- Links two breaker terminals 52.8 mm apart. It carries 63 A and may lose 1.1 W at 90 °C.
- Datum: midway between the terminals (x), front face of the pins (y), lower face of the part (z).
- Each terminal takes a flat pin 4 mm wide and 1.5 mm thick, tip at z 18.1 mm, clamped about 6 mm below the tip.
- It slides from the front into a plastic slot 2 mm high and 57.4 mm long, with its back wall at y 16.9 mm. A rib 1 mm wide stands 1.7 mm off that wall at x −19.5 mm.
- Behind each pin is a stop at y 1.5 mm, its lower edge rounded to 1.8 mm.
- Pins of two other phases, 4 mm wide, cross in front at x ±8.8 mm, y 0 to 1.5 mm. Stay 6.3 mm clear of them, play included.
- 200,000 a year; metal is the main cost.

The pin thickness sets the strip: 1.5 mm copper, stamped and bent in a progressive die, with one bend per pin. Its inside radius of 1.8 mm matches the stop.

If the whole link were as narrow as the pins, it would have about 0.24 mΩ and lose 1.2 W hot. A spine 6.7 mm wide brings that to 0.18 mΩ and 0.9 W.

The spine lies at the back of the slot, 0.3 mm off the wall. Its front edge is cut back to y 9.9 mm over the middle 25.4 mm, then runs out at 45° to the arms. The corner of a crossing pin is then 7.3 mm from the nearest copper. A notch 2 mm wide and 2 mm deep clears the rib, and sits where the spine is already wider.

To save strip, the spine is only 45.8 mm long. It fits between the pins of the next blank, which are 48.8 mm apart.

The part in build123d (millimetres):

```python
"""Conductor L1."""

from build123d import *

PITCH = 17.6
PHASES = 3
SPAN = PHASES * PITCH  # between the two pins of a phase
WALL = 1.2
PIN_PLAY = 0.1
BAR_PLAY = 0.3
DEPTH = 19.5
TOP = 16.6
MID_Z = 8.15
TIER = 2.9
SLOT_END = DEPTH - WALL
BARS = [(-PITCH, MID_Z + TIER), (0, MID_Z), (PITCH, MID_Z - TIER)]  # x, z of spines L1 to L3
KEYS = [-19.5, 18, 19.5]  # a rib in each channel and a notch in its spine: no other conductor seats there
KEY_W, KEY_DEPTH = 2, 2  # the notch
PIN_W, STRIP_T, PIN_FREE = 4, 1.5, 11.8  # comb pins for modular breaker terminals, 11.5 to 13.5 free
TIP_Z = TOP + PIN_FREE
CHAMFER, CORNER_R, DIE_ROLL = 0.8, 0.75, 0.35
BAR_W, BEND_R, NEST_R = 6.7, 1.8, 2  # a spine of 10 mm2
NEST_GAP = STRIP_T  # in the strip, each spine lies between the pins of the next blank
BAR_L = SPAN - PIN_W - 2 * NEST_GAP
BAY_L = 25.4  # floor of the bay that keeps a spine 7 clear of the other phases' pins
COVER_T = 1.3
PIN_Y = COVER_T + PIN_PLAY
REACH = SLOT_END - BAR_PLAY - PIN_Y  # from a pin's front face to the back of its spine
OUTER_R = STRIP_T + BEND_R  # of the bend
ARM_Y = OUTER_R + CORNER_R  # front edge of the arm between spine and pin
BAY_DEPTH = REACH - BAR_W - ARM_Y
INNER_X, OUTER_X = (SPAN - PIN_W) / 2, (SPAN + PIN_W) / 2
BAR_FRONT = [(BAY_L / 2, REACH - BAR_W), (BAY_L / 2 + BAY_DEPTH, ARM_Y), (INNER_X, ARM_Y)]
ELBOW, NEST, HEEL = (OUTER_X, ARM_Y + PIN_W), (BAR_L / 2, ARM_Y + PIN_W), (BAR_L / 2, REACH)
ON_BASE = (Align.CENTER, Align.MIN)


def front_plane(y):
    """Sketch plane across the busbar at depth y, with x and z as its axes; it faces the front."""
    return Plane.XZ.offset(-y)


def symmetric(half):
    """Whole outline from its right half."""
    return half + [(-x, y) for x, y in reversed(half)]


def underside(phase):
    """Height of a spine's lower face; phases count from 0."""
    return BARS[phase][1] - STRIP_T / 2


phase = 0

rise = TIP_Z - underside(phase)
with BuildPart() as bar:
    # Spine with its bay and key notch, and the arms
    with BuildSketch() as plan:
        Polygon(*symmetric(BAR_FRONT + [(INNER_X, OUTER_R), (OUTER_X, OUTER_R), ELBOW, NEST, HEEL]), align=None)
        for corners, radius in (BAR_FRONT + [ELBOW, HEEL], CORNER_R), ([NEST], NEST_R):
            fillet([plan.vertices().sort_by_distance(corner)[0] for corner in symmetric(corners)], radius)
        with Locations((KEYS[phase], REACH)):
            SlotOverall(2 * KEY_DEPTH, KEY_W, rotation=90, mode=Mode.SUBTRACT)
    extrude(amount=STRIP_T)
    revolve(bar.faces().group_by(Axis.Y)[0], Axis((0, OUTER_R, OUTER_R), (-1, 0, 0)), 90)

    # Pins, their front edges rounded by the die
    with BuildSketch(front_plane(STRIP_T)) as pins:
        with Locations((0, OUTER_R)), GridLocations(SPAN, 0, 2, 1):
            Rectangle(PIN_W, rise - OUTER_R, align=ON_BASE)
        chamfer(pins.vertices().group_by(Axis.Y)[-1], CHAMFER)
    extrude(amount=STRIP_T)
    fillet(bar.edges().group_by(Axis.Y)[0].sort_by(Axis.Z)[2:], DIE_ROLL)

result = bar.part
```
